Sixteen of these fingers carry a 50 kg sack in a robot's claw, eight on each side. Each hangs from a 38.1 mm square bar, in a 12.8 mm hole through it, and an M6 screw reaches it from the side, 4 mm below the bar's centre. The top of the bar must stay flush. From the bar's centre, the finger has to support the sack 94 mm below, with its own centre line 100 mm below, and reach 190 mm inwards, and on the way it passes through 30 mm gaps between conveyor rollers. If only half of them bear in a hard stop, each takes 125 N about 120 mm in. Sacks are damp, dusty and easily torn. That makes 6,400 a year.

One bent rod does it all: shank, corner and finger, with no weld to crack or catch on paper. Cold-drawn 304 stainless stands damp dust without a coat that would wear off.

At 12.7 mm the rod passes a 30 mm gap with 8.6 mm on each side. The load bends it with 125 N × 0.12 m = 15 N m, or 75 MPa in the full section. The weakest place is the M6 cross thread, where about 65 mm³ of section modulus remain. It lies inside the bar, where some 58 % of the moment is left, so it sees about 135 MPa. That is below the 205 MPa at which even soft 304 yields.

The corner has a 32 mm radius on the centre line, 2.5 times the rod, which bends cleanly. The shank ends 17 mm above the bar's centre, 2 mm below its top. Chamfers of 2 mm at both ends lead it into its hole and spare the sacks.

The model, in build123d:

```python
"""Tine."""

import math
from collections import namedtuple
from build123d import *

STOCK = 3
LEAD_IN = 0.5
PITCH = {3: 0.5, 4: 0.7, 5: 0.8, 6: 1, 8: 1.25, 10: 1.5, 12: 1.75, 16: 2, 20: 2.5, 24: 3}
PX = (1, 0, 0)
PY = (0, 1, 0)
NY = (0, -1, 0)
PZ = (0, 0, 1)


def polar(r, degrees, about=(0, 0)):
    return (about[0] + r * math.cos(math.radians(degrees)), about[1] + r * math.sin(math.radians(degrees)))


TINE_D = 12.7
TINE_DROP = 100
TINE_REACH = 190
TINE_BEND = 32
TINE_IN = 17


def belt(circles):
    """The face inside a belt laid anticlockwise round circles (x, y, r); a negative r is a hollow."""
    runs = []
    for (x0, y0, r0), (x1, y1, r1) in zip(circles, circles[1:] + circles[:1]):
        heading = math.degrees(math.atan2(y1 - y0, x1 - x0) - math.asin((r1 - r0) / math.hypot(x1 - x0, y1 - y0)))
        runs.append((polar(r0, heading - 90, (x0, y0)), polar(r1, heading - 90, (x1, y1)), heading))
    edges = []
    for (x, y, r), before, after in zip(circles, runs[-1:] + runs, runs):
        turn = (after[2] - before[2]) % 360 - 360 * (r < 0)
        if r:
            edges.append(Edge.make_three_point_arc(before[1], polar(r, before[2] + turn / 2 - 90, (x, y)), after[0]))
        edges.append(Edge.make_line(after[0], after[1]))
    return Face(Wire(edges))


def oblong(x0, y0, x1, y1, r):
    return belt([(x0 + r, y0 + r, r), (x1 - r, y0 + r, r), (x1 - r, y1 - r, r), (x0 + r, y1 - r, r)])


def panel(size, r):
    return oblong(-size[0] / 2, -size[1] / 2, size[0] / 2, size[1] / 2, r)


def seat(point, way):
    """The plane of a finished face at a point; way leads out of the metal."""
    normal = Vector(way).normalized()
    across = Vector(PY if abs(normal.X) > 0.99 else PX)
    return Plane(point, x_dir=across - normal * across.dot(normal), z_dir=normal)


Cut = namedtuple("Cut", "kind way spots d depth rough pitch arcs", defaults=(STOCK, 0, 0, ()))


def tap_drill(cut):
    """Diameter and depth of the hole under a thread."""
    pitch = cut.pitch or PITCH[cut.d]
    return round(cut.d - pitch + 0.01, 1), cut.depth + math.ceil(2 * pitch)


def reamer_drill(cut):
    """Diameter and depth of the hole that is drilled for a reamer."""
    return cut.d - (0.2 if cut.d < 13 else 0.5), cut.depth


def cutter(cut):
    """The room that a feature clears."""
    if cut.kind == "flat":
        return Solid.extrude(panel(cut.d, 9.5), (0, 0, cut.depth + 1))
    if cut.kind == "gaps":
        middles = [Edge.make_circle((cut.d + cut.rough) / 4, Plane.XY, *arc) for arc in cut.arcs]
        return Compound([Solid.extrude(Face(middle.offset_2d((cut.d - cut.rough) / 4)), (0, 0, -cut.depth)) for middle in middles])
    r, deep = cut.d / 2, -cut.depth
    point = lambda radius, z: [(radius, z), (0, z - 0.6 * radius)]
    if cut.kind == "face":
        profile = [(0, 1 - deep), (r, 1 - deep), (r, 0), (0, 0)]
    elif cut.kind == "bore":
        profile = [(0, 0), (r + LEAD_IN, 0), (r, -LEAD_IN), (r, deep), (0, deep)]
    elif cut.kind == "ream":
        profile = [(0, 0), (r, 0), (r, deep), *point(reamer_drill(cut)[0] / 2, deep)]
    elif cut.kind == "tap":
        core, drilled = tap_drill(cut)
        profile = [(0, 0), (r, 0), (r, deep), (core / 2, deep), *point(core / 2, -drilled)]
    elif cut.kind == "drill":
        profile = [(0, 0), (r, 0), *point(r, deep)]
    elif cut.kind == "channel":
        profile = [(cut.rough / 2, 0), (r, 0), (r, deep), (cut.rough / 2, deep)]
    else:
        profile = [(0, 0), (r, 0), (r, deep), (0, deep)]
    return Solid.revolve(Face(Wire.make_polygon([(x, 0, z) for x, z in profile])), 360, Axis.Z)


def machine(cuts):
    for cut in cuts.values():
        tool = cutter(cut)
        add([tool.moved(seat(spot, cut.way).location) for spot in cut.spots], mode=Mode.SUBTRACT, clean=False)


TINE_SCREW_Y = -4
TINE_CUTS = {"screw": Cut("tap", PX, [(TINE_D / 2, TINE_SCREW_Y, 0)], 6, TINE_D + 3)}
TINE_CHAMFER = 2

with BuildPart() as tine:
    with BuildLine() as path:
        FilletPolyline((0, TINE_IN), (0, -TINE_DROP), (-TINE_REACH, -TINE_DROP), radius=TINE_BEND)
    with BuildSketch(Plane((0, TINE_IN, 0), x_dir=PZ, z_dir=NY)):
        Circle(TINE_D / 2)
    sweep(path=path.line)
    chamfer(tine.faces().filter_by(GeomType.PLANE).edges(), TINE_CHAMFER)
    machine(TINE_CUTS)

result = tine.part
```
